We lift a fork carriage by leaf chains, and each chain needs a wheel to turn over at the mast's top. Take the middle plane between the two lugs as datum, positive outwards. The lugs are 56 mm apart.

The chain runs at +7 mm. It is 22 mm wide, 23 mm over its pins, with plates 15 mm high, and its two strands hang 101.5 mm apart. A 6.5 mm cable runs over the same wheel at −15 mm, its strands equally far apart. Neither may jump out when slack.

A sealed roller bearing, 25 × 47 × 30 mm, sits on a 25 mm pin and needs holding endways. The beam above is 62 mm from the axis.

The load is up to 19 kN, at about 11 rpm, indoors. Two a truck, 800 a year.

The 19 kN should pass straight from chain to bearing, so the bearing's seat lies centrally under the chain's track. A lip of 42 mm bore holds the outer ring on one side, and a circlip groove of 49.5 mm on the other.

The strands' spacing sets the floors: 86.4 mm diameter under the chain and 93.9 mm under the cable. The chain's track is 24 mm wide, which leaves 0.5 mm beside each pin end. The rim is 118 mm across and passes 3 mm under the beam, so a slack chain or cable has no way out. At 50 mm width, 3 mm stay free to each lug.

It is turned from C45, which stands up to the chain's plates. Rim, tracks and bearing seat come from one chucking, so they run true. Ahead of the seat, the first 9 mm of the bore are opened to 47.4 mm, so the bearing starts straight before it is pressed home.

The model, in OpenSCAD:

```openscad
// Sheave. z runs outwards from the wheel's inner face, which lies 25 mm inwards of the
// middle plane between the lugs: first the groove for the carriage's cable, then the
// chain's track with the bearing's seat under it.

$fn = 180;

PRESS = 0.015;
CHAIN_PITCH = 15.875;
CHAIN_H = 15;
CHAIN_W = 22;
CHAIN_Y = 200;
LINKS_WRAP = 10;
CHAIN_R = CHAIN_PITCH / 2 / sin(180 / LINKS_WRAP / 2);
SHEAVE_Y = 193;
SHEAVE_W = 50;
SHEAVE_D = 118;
SHEAVE_BEARING = [25, 47, 30];  // one roller bearing SL04 5005, right under the chain: 65 kN static against 19 kN
SHEAVE_LIP = 42;
BORE_CLIP = [49.5, 1.75, 1.85, 6.4];  // DIN 472 for 47: groove, ring, groove width, lug
HARNESS_D = 6.5;
HARNESS_Y = 178;

// A half section (diameter, z), revolved about z.
module turned(profile) {
    rotate_extrude()
        polygon([for (p = profile) [p[0] / 2, p[1]]]);
}

// A square groove in the rim, its floor's diameter rounded to 0.1 and eased by 0.1.
function rim_groove(middle, half, floor_d) =
    let (d = round(floor_d * 10) / 10 - 0.1)
    [
        [SHEAVE_D, middle - half],
        [d, middle - half],
        [d, middle + half],
        [SHEAVE_D, middle + half]
    ];

seat = SHEAVE_BEARING[1] - PRESS;
mouth = SHEAVE_BEARING[1] + 0.4;
groove = BORE_CLIP[0];
slot = BORE_CLIP[2];
cable = HARNESS_Y - SHEAVE_Y + SHEAVE_W / 2;
chain = CHAIN_Y - SHEAVE_Y + SHEAVE_W / 2;

rim = concat(
    [[SHEAVE_D - 1, 0], [SHEAVE_D, 0.5]],
    rim_groove(cable, HARNESS_D / 2 + 1, 2 * CHAIN_R - HARNESS_D - 1),
    rim_groove(chain, CHAIN_W / 2 + 1, 2 * CHAIN_R - CHAIN_H),
    [[SHEAVE_D, SHEAVE_W - 0.5], [SHEAVE_D - 1, SHEAVE_W]]
);

near = chain - SHEAVE_BEARING[2] / 2;
far = chain + SHEAVE_BEARING[2] / 2;

// from the outer face back to the inner one
bore = [
    [SHEAVE_LIP, SHEAVE_W],
    [SHEAVE_LIP, far],
    [seat, far],
    [seat, near],
    [groove, near],
    [groove, near - slot],
    [seat, near - slot],
    [seat, near - 7],
    [mouth, near - 8],
    [mouth, 0.5],
    [mouth + 1, 0]
];

turned(concat(rim, bore));
```
